A 500 g battery pack in a small cargo drone must not slide forward into the folding mechanism ahead of it; allow for 3 g, about 15 N, in dry outdoor use. The part stands across the fuselage between two side plates, each 1 mm thick and 46 mm apart. Measured up from the underside of the battery tray, each plate has two slots, 12.15 mm high and 1.15 mm wide, centred at 9 and 27 mm, and the pack bears on the part through a foam pad 40 mm wide and 26 mm high whose top is at 44 mm; 100 are needed a year.

The load is small and spread by foam, so a flat wall is enough. I cut it by laser from 1 mm phenolic laminate, which is light and bonds well with epoxy.

The wall is 46 mm wide and 44 mm high, from the tray's underside to the top of the pad. Two tabs on each side, 12 mm high and 1 mm long, enter the slots and end flush with the outer faces of the side plates. They carry the push, so the glue only has to keep the wall in place.

Between the side plates, 15 N over the 40 mm pad bends the wall with 98 N mm. On a strip 26 mm high and 1 mm thick that is 23 MPa, which is low for this laminate.

A 32 × 10 mm slot saves a little mass. It is centred 9 mm up and ends 4 mm below the pad, so the pad has a whole face to press on.

The model, in FreeCAD:

```python
"""Battery stop. A wall between the side plates that keeps the pack off the folding mechanism.

Drawn flat: y is the height, and the underside of the battery tray lies at y = 69.
"""

import FreeCAD as App
import Part
from FreeCAD import Vector

PLATE = 1
KEEL_HALF = 23
TAB = 12
STOP_TABS = (78, 96)
BATTERY_Z = 70
BATTERY_STOP_TOP = 113


def slot_overall(length, width, y):
    """Face of a slot along x, centred on (0, y)."""
    r = width / 2
    a = length / 2 - r
    edges = [
        Part.LineSegment(Vector(-a, y - r, 0), Vector(a, y - r, 0)).toShape(),
        Part.Arc(Vector(a, y - r, 0), Vector(a + r, y, 0), Vector(a, y + r, 0)).toShape(),
        Part.LineSegment(Vector(a, y + r, 0), Vector(-a, y + r, 0)).toShape(),
        Part.Arc(Vector(-a, y + r, 0), Vector(-a - r, y, 0), Vector(-a, y - r, 0)).toShape(),
    ]
    return Part.Face(Part.Wire(edges))


plate = Part.makeBox(
    2 * KEEL_HALF, BATTERY_STOP_TOP - BATTERY_Z + PLATE, PLATE,
    Vector(-KEEL_HALF, BATTERY_Z - PLATE, 0),
)
tabs = [
    Part.makeBox(2 * (KEEL_HALF + PLATE), TAB, PLATE, Vector(-KEEL_HALF - PLATE, z - TAB / 2, 0))
    for z in STOP_TABS
]
plate = plate.multiFuse(tabs).removeSplitter()
plate = plate.cut(slot_overall(32, 10, STOP_TABS[0]).extrude(Vector(0, 0, PLATE)))

result = plate
Part.show(result)
```
